- Seal the joint between a suction duct and the blower that stands on it in a household vacuum robot.
- The duct's flat top has a 30 mm hole, and stays flat out to a radius of 22.8 mm.
- The blower's flat underside lies 2 mm above it, concentric, with a 28 mm inlet. It is flat out to a radius of 26 mm.
- Screws beside the joint fix that 2 mm gap; the seal carries no weight.
- Up to 4 kPa of suction, filtered air, room temperature.
- The blower's hum shouldn't pass into the duct here.
- It must stay in place while the blower is lowered from above.
- One in each robot, 100,000 a year.

The gap is fixed, so the seal only has to be thicker than the gap and soft. A foam ring does this and passes on little vibration, where a hard gasket would couple blower and duct.

- **Thickness:** 3 mm, squeezed by a third to 2 mm. That takes up moulding errors of a few tenths.
- **Bore:** 30 mm, as the duct's hole, so no foam hangs in the air stream.
- **Outside:** 42 mm gives a band 6 mm wide and keeps 1.8 mm inside the edge of the duct's flat top.

The ring is cut from sheet on a steel-rule die, which is cheap and needs no mould. It is glued to the duct before the blower comes down on it.

CAD program (CadQuery, mm):

```python
"""Fan seal."""

import cadquery as cq

outside = 42
inside = 30
thickness = 3

result = cq.Workplane("XY").circle(outside / 2).circle(inside / 2).extrude(thickness)
```
